- Lower housing of a disc drive. It carries the output shaft and provides the planetary stage's fixed 54-tooth ring, module 0.6.
- Datum: output axis; z above the glass.
- Two flanged bushes, 12.08 mm outside; their flanges, 15.5 x 1.5 mm with a flat 6.8 mm off axis toward +x, seat at z = 13.8 and 21.1.
- Carrier: 26.5 mm, z = 22.7 to 25.8. Planets: three of 21 teeth, profile shift -0.25, centred at radius 9.9 mm, z = 25.9 to 31.2.
- Worm wheel: 35 mm over its teeth, z = 34 to 39; its web, 30.8 mm across, reaches down to z = 31.5.
- Worm: 7 mm, along x at y = -19.6, z = 36.5. Its 9 x 4 mm bearing starts at x = -15.
- Motor plate: 28 x 10.3 x 1 mm, outer face at x = 21, where the motor's 24.4 mm can begins. The motor must take no thrust.
- A lid closes the top at z = 36.5.
- Three posts, tops at z = 34.5, radius 24 mm, at 30°, 115° and 200°.
- Below z = 29, stay within radius 19.9 mm.
- Peak 3 N m output, 34 N worm thrust; grease, damp air.
- 120,000 yearly.

Ring teeth and shaft seat must share one axis, so both are formed by the same core of one moulding. Glass-filled PA6 carries the teeth: at 3 N m each of three planets pushes on the ring with about 50 N. About 2 mm of wall stands behind the tooth roots.

The bush seat is reamed to 12 mm, a 0.08 mm press. A ledge beside each bush's flat stops it from turning if the press relaxes.

The split at the worm's axis makes every worm feature a half-round or open pocket that leaves the mould freely. The bearing lies between two lips, and these take the 34 N. Its play is 0.08 mm each way at the split, but the lips' 1° draft leaves under 0.01 mm at the foot of the seat, so it sits almost without play. The motor plate's slot leaves 0.4 mm each way at the split and 0.35 mm at its foot, so thrust can't reach the motor.

Three 2 mm lugs sit on the posts. Three bosses outside the gear room take the lid's screws, with short cones that centre it. Other walls are mostly 1.8 mm.

The model, in FreeCAD:

```python
"""Gear case."""

import math
import FreeCAD as App
import Part
from FreeCAD import Vector

THIN = 1.8  # inner mouldings
DRAFT = 1
SCREW_CLEAR = 3.2
POST_D = 6
SMALL_PILOT = 1.7
SMALL_POST_D = 5
EAR_T = 2
WORM_MODULE = 0.7
WORM_D = 5.6
WHEEL_TEETH = 48
WORM_OD = WORM_D + 2 * WORM_MODULE
WORM_Y, WORM_Z = -(WORM_D + WHEEL_TEETH * WORM_MODULE) / 2, 36.5
WORM_X = (-16.7, -11, -6, 6, 17.5)  # end, bearing's shoulder, thread from and to, end of the hub
BEARING_D = 9
BEARING_W = 4
BEARING_X = WORM_X[1] - BEARING_W
BEARING_LIP_D = 7.6
BEARING_LIP_T = 1.3
BEARING_PLAY = 0.08
MODULE, SUN_TEETH, PLANET_TEETH, SHIFT, BACKLASH = 0.6, 12, 21, 0.25, 0.04
RING_TEETH = SUN_TEETH + 2 * PLANET_TEETH
BUSH_D = 12
BUSH_FLAT = 6.8
CASE_HUB_D, CASE_HUB_Z = 16.5, (13.8, 21.1)
CARRIER_D, CARRIER_Z = 26.5, (22.7, 25.8)
POT_R, TRAY_H, RING_GEAR_D = 18.1, 5.2, 37.7  # the case's room at the split, its depth to each side of it, and its outside round the ring gear
CASE_LUGS, LUG_R, LUG_Z = (30, 115, 200), 24, WORM_Z - EAR_T
LID_SCREWS = [(23.2 * math.cos(math.radians(a)), 23.2 * math.sin(math.radians(a))) for a in (60, 170)] + [(6, -28.4)]
LID_SPIGOT = 0.8
MOTOR_X = 21
MOTOR_D = 24.4
MOTOR_PLATE, MOTOR_PLATE_T, MOTOR_FLOAT = (28, 2 * TRAY_H), 1, 0.4  # the plate floats along the shaft in its slots, so the motor takes no thrust

Z_AXIS = Vector(0, 0, 1)


def lean(height, angle=DRAFT):
    return abs(height) * math.tan(math.radians(angle))


def polar(r, angle):
    return r * math.cos(math.radians(angle)), r * math.sin(math.radians(angle))


def peg(d, z0, z1, draft=DRAFT):
    """A post or hole of diameter d at z0 that narrows toward z1 (widens, if the draft is negative)."""
    base, direction = Vector(0, 0, z0), Vector(0, 0, math.copysign(1, z1 - z0))
    if not draft:
        return Part.makeCylinder(d / 2, abs(z1 - z0), base, direction)
    return Part.makeCone(d / 2, d / 2 - lean(z1 - z0, draft), abs(z1 - z0), base, direction)


def bar(x0, x1, y0, y1, z0, z1, draft=DRAFT):
    """A rib or pocket with these limits at z0, drafted toward z1."""
    wires = []
    for z, e in ((z0, 0), (z1, lean(z1 - z0, draft))):
        corners = [(x0 + e, y0 + e), (x1 - e, y0 + e), (x1 - e, y1 - e), (x0 + e, y1 - e), (x0 + e, y0 + e)]
        wires.append(Part.makePolygon([Vector(x, y, z) for x, y in corners]))
    return Part.makeLoft(wires, True, True)


def rounded_bar(x0, x1, y0, y1, z0, z1, r):
    """A bar with corners of radius r at z0."""
    centres = [(x1 - r, y1 - r, 0), (x0 + r, y1 - r, 90), (x0 + r, y0 + r, 180), (x1 - r, y0 + r, 270)]
    wires = []
    for z, radius in ((z0, r), (z1, r - lean(z1 - z0))):
        arcs = [[Vector(x, y, z) + Vector(*polar(radius, a + turn), 0) for turn in (0, 45, 90)] for x, y, a in centres]
        edges = []
        for arc, following in zip(arcs, arcs[1:] + arcs[:1]):
            edges += [Part.Arc(*arc).toShape(), Part.makeLine(arc[2], following[0])]
        wires.append(Part.Wire(edges))
    return Part.makeLoft(wires, True, True)


def turned(*points):
    """A section of (radius, z) corners, revolved about z."""
    corners = [Vector(r, 0, z) for r, z in points]
    return Part.Face(Part.makePolygon(corners + corners[:1])).revolve(Vector(), Z_AXIS, 360)


def gear_outline(module, teeth, shift, backlash, tip, root):
    """Involute teeth, 20 degrees, one of them on +x."""
    pitch, alpha = module * teeth / 2, math.radians(20)
    base = pitch * math.cos(alpha)

    def involute(r):
        t = math.acos(base / r)
        return math.tan(t) - t

    def half(r):
        return math.degrees((module * (math.pi / 2 + 2 * shift * math.tan(alpha)) - backlash) / (2 * pitch) + involute(pitch) - involute(r))

    step = 360 / teeth
    flank = [root, root + 0.4 * (tip - root), tip]
    edges = []
    for k in range(teeth):
        a = k * step
        rise = [Vector(*polar(r, a - half(r)), 0) for r in flank]
        fall = [Vector(*polar(r, a + half(r)), 0) for r in reversed(flank)]
        following = Vector(*polar(root, a + step - half(root)), 0)
        edges += [Part.Arc(*rise).toShape(), Part.makeLine(rise[2], fall[0]),
                  Part.Arc(*fall).toShape(), Part.makeLine(fall[2], following)]
    return Part.Face(Part.Wire(edges))


def tray_body(way, grow):
    """The half of the gear housing below (way -1) or above (1) the worm's axis, grow outside its room."""
    z, half, trough = WORM_Z + way * (TRAY_H + grow), MOTOR_PLATE[0] / 2, WORM_OD / 2 + 0.7 + grow
    x0, x1 = MOTOR_X - 4.7 - grow, MOTOR_X + 2
    parts = [
        peg(2 * (POT_R + grow), WORM_Z, z).rotated(Vector(), Z_AXIS, 90),  # its seam lies in the trough
        bar(WORM_X[1] + BEARING_LIP_T - grow, x0 + 2, WORM_Y - trough, WORM_Y + 9, WORM_Z, z),
    ]
    if grow:
        parts.append(rounded_bar(x0, x1, WORM_Y - half - grow, WORM_Y + half + grow, WORM_Z, z, 1.5))
    else:
        parts.append(bar(x0, MOTOR_X - 0.5, WORM_Y - MOTOR_D / 2 - 0.1, WORM_Y + MOTOR_D / 2 + 0.1, WORM_Z, z))
        parts.append(bar(8, x0 + 2, WORM_Y, WORM_Y + MOTOR_D / 2 + 0.1, WORM_Z, z))
    # seat of the worm's bearing, between two lips that bear on its outer ring
    end = WORM_X[0] - 0.6 - grow
    if grow:
        seats = [(BEARING_D + 2 * grow, end, WORM_X[1] + 1)]
    else:
        seats = [(BEARING_LIP_D, end, WORM_X[1] + 2), (BEARING_D, BEARING_X - BEARING_PLAY, WORM_X[1] + BEARING_PLAY)]
    for d, start, stop in seats:
        rod = Part.makeCylinder(d / 2, 1 - end, Vector(end - 1, WORM_Y, WORM_Z), Vector(1, 0, 0))
        parts.append(rod.common(bar(start, stop, WORM_Y - 8, WORM_Y + 8, WORM_Z, z)))
    return parts[0].multiFuse(parts[1:]).removeSplitter()


def motor_way(way):
    """The slot for the motor's plate, and the gap for its can."""
    half = MOTOR_PLATE[0] / 2 + 0.1
    return [bar(MOTOR_X - MOTOR_PLATE_T - MOTOR_FLOAT, MOTOR_X + MOTOR_FLOAT, WORM_Y - half, WORM_Y + half, WORM_Z, WORM_Z + way * TRAY_H, 0.6),
            bar(MOTOR_X - MOTOR_FLOAT - 0.2, MOTOR_X + 5, WORM_Y - MOTOR_D / 2 - 0.3, WORM_Y + MOTOR_D / 2 + 0.3, WORM_Z, WORM_Z + way * (TRAY_H + THIN + 1), -DRAFT)]


def ring_gap():
    """The room inside the ring gear's teeth."""
    pitch = MODULE * RING_TEETH / 2
    return gear_outline(MODULE, RING_TEETH, -SHIFT, -2 * BACKLASH, tip=pitch + MODULE * (1.25 - SHIFT), root=pitch - MODULE * 0.9)


def lug(angle):
    """A round-ended lug for a screw of the base."""
    r, start = (POST_D + 1) / 2, LUG_R - 7
    a, b, c, d = Vector(start, -r, LUG_Z), Vector(LUG_R, -r, LUG_Z), Vector(LUG_R, r, LUG_Z), Vector(start, r, LUG_Z)
    outline = Part.Wire([Part.makeLine(a, b), Part.Arc(b, Vector(LUG_R + r, 0, LUG_Z), c).toShape(), Part.makeLine(c, d), Part.makeLine(d, a)])
    return Part.Face(outline).extrude(Vector(0, 0, EAR_T)).rotated(Vector(), Z_AXIS, angle)


def ear(place, width, z0, z1):
    """A screw's boss with its spigot, and the web from it to the housing's wall."""
    x, y = place
    toward = (x, WORM_Y - 5) if y < WORM_Y else polar(POT_R + 1, math.degrees(math.atan2(y, x)))
    angle = math.degrees(math.atan2(y - toward[1], x - toward[0]))
    shapes = [
        peg(SMALL_POST_D, z0, z1),
        peg(SMALL_POST_D, z0, z0 + LID_SPIGOT, 8),
        bar(-math.dist(place, toward), 0, -width / 2, width / 2, z0, z1),
    ]
    return [s.rotated(Vector(), Z_AXIS, angle).translated(Vector(x, y, 0)) for s in shapes]


seat = BUSH_D

lead_in = (BUSH_D - seat) / 2 + 0.3
floor, shelf, ring_top, carrier_room = CASE_HUB_Z[1], CARRIER_Z[1], WORM_Z - TRAY_H, CARRIER_D + 2

outside = [
    peg(RING_GEAR_D, ring_top, shelf - THIN),
    peg(carrier_room + 2 * THIN + 0.2, shelf, floor - THIN),
    peg(CASE_HUB_D + 0.1, floor, CASE_HUB_Z[0], 0.6),
]
# lugs for the base, bosses for the lid
outside += [lug(angle) for angle in CASE_LUGS]
for place in LID_SCREWS:
    outside += ear(place, 2.4, WORM_Z, ring_top - 0.5)
case = tray_body(-1, THIN).multiFuse(outside).removeSplitter()

case = case.cut(tray_body(-1, 0))
for gap in motor_way(-1):
    case = case.cut(gap)

# ring gear, room for the carrier, seat for the bushes
case = case.cut(ring_gap().translated(Vector(0, 0, shelf)).extrude(Vector(0, 0, ring_top - shelf)))
case = case.cut(peg(carrier_room, shelf, floor))
case = case.cut(turned((0, CASE_HUB_Z[0]), (BUSH_D / 2 + 0.3, CASE_HUB_Z[0]), (seat / 2, CASE_HUB_Z[0] + lead_in), (seat / 2, floor - lead_in), (BUSH_D / 2 + 0.3, floor), (0, floor)))

# a ledge beside each bush's flat keeps it from turning
upper_ledge = bar(BUSH_FLAT + 0.15, BUSH_FLAT + 1.65, -3, 3, floor - 0.2, floor + 1)
lower_ledge = bar(BUSH_FLAT + 0.1, CASE_HUB_D, -2.5, 2.5, CASE_HUB_Z[0] + 0.2, CASE_HUB_Z[0] - 1).common(peg(CASE_HUB_D - 0.2, CASE_HUB_Z[0] + 0.2, CASE_HUB_Z[0] - 1))
case = case.multiFuse([upper_ledge, lower_ledge]).removeSplitter()

for x, y in [polar(LUG_R, a) for a in CASE_LUGS]:
    case = case.cut(peg(SCREW_CLEAR, LUG_Z, LUG_Z + EAR_T, 0).translated(Vector(x, y, 0)))
for x, y in LID_SCREWS:
    case = case.cut(peg(SMALL_PILOT, WORM_Z + LID_SPIGOT, ring_top - 0.5, 0).translated(Vector(x, y, 0)))

result = case
Part.show(result)
```
